Positions are from the cabinet's centreline (x) and the floor (z), in mm.

- Job: closes the front of a mass spectrometer's lower cabinet, braces its welded frame and carries what hangs there.
- Frame: 30 mm square steel tube, with posts centred at x ±328.5 and rails at z 90 and 862.
- In front: moulded covers, 5 kg together, held by 4.2 mm tapping screws driven from behind at x −295, −205 and 295, each at z 125, 500 and 825. The frame may stray 0.8 mm.
- Behind: a 120 mm fan at (0, 210), with a 114 opening and 4.2 mm tapping screws 105 apart.
- Behind: a control board on pressed standoffs with 4.2 shanks, at x −105, −20 and 65, z 680 and 780.
- Behind: a gas valve block on 4.2 mm tapping screws at x −262 and −198, z 700.
- Dry indoor air; 150 a year.

The frame supports all four edges, so a flat sheet is enough and no bends are needed. I take 2 mm DC01 steel, laser-cut and painted with the frame. It welds to the posts and stiffens them against racking.

The sheet is 676 × 792 mm. It overlaps the posts by 24.5 mm and the rails by 25 mm, and its edges stay at least 5 mm inside the frame's outline, which leaves a ledge for the weld.

The nine cover holes are 6 mm for 4.2 mm screws. That gives 0.9 mm of play all round, more than the 0.8 mm that the frame strays. The fan and the valve block need no such play, so their screws cut their own thread in 3.4 mm holes.

The fan's hole is 116 mm, just over its opening, so the sheet doesn't choke it. Six 4.2 mm holes take the board's standoffs.

CAD program (CadQuery, mm):

```python
"""Lower bulkhead."""

import cadquery as cq


def grid(xs, zs):
    return [(x, z) for x in xs for z in zs]


FRONT = 88
PLATE = 2
DECK = 877
LOWER_BOSSES = grid((-205, 295), (125, 500, 825))
COLUMN_BOSSES = grid([-295], (125, 500, 825))
FOOT = 75
CONTROL = (-20, 730)
CONTROL_HOLES = grid((-85, 0, 85), (-50, 50))
FAN, FAN_SCREWS = (0, 210), grid((-52.5, 52.5), (-52.5, 52.5))
GAS_VALVES = (-230, 700)
GAS_VALVE_SCREWS = (-32, 32)
PILOT, LOOSE = 3.4, 6  # holes for 4.2 mm tapping screws; the loose one takes up what the welded frame strays

bottom, top = FOOT + 5, DECK - 5

result = (
    cq.Workplane("XZ", origin=(0, FRONT, 0))
    .moveTo(0, (bottom + top) / 2)
    .rect(2 * 338, top - bottom)
    .extrude(-PLATE)
    .pushPoints(LOWER_BOSSES + COLUMN_BOSSES)
    .hole(LOOSE)
    .pushPoints([FAN])
    .hole(116)
    .pushPoints([(FAN[0] + x, FAN[1] + z) for x, z in FAN_SCREWS])
    .hole(PILOT)
    .pushPoints([(GAS_VALVES[0] + x, GAS_VALVES[1]) for x in GAS_VALVE_SCREWS])
    .hole(PILOT)
    .pushPoints([(CONTROL[0] + x, CONTROL[1] + z) for x, z in CONTROL_HOLES])
    .hole(4.2)
)
```
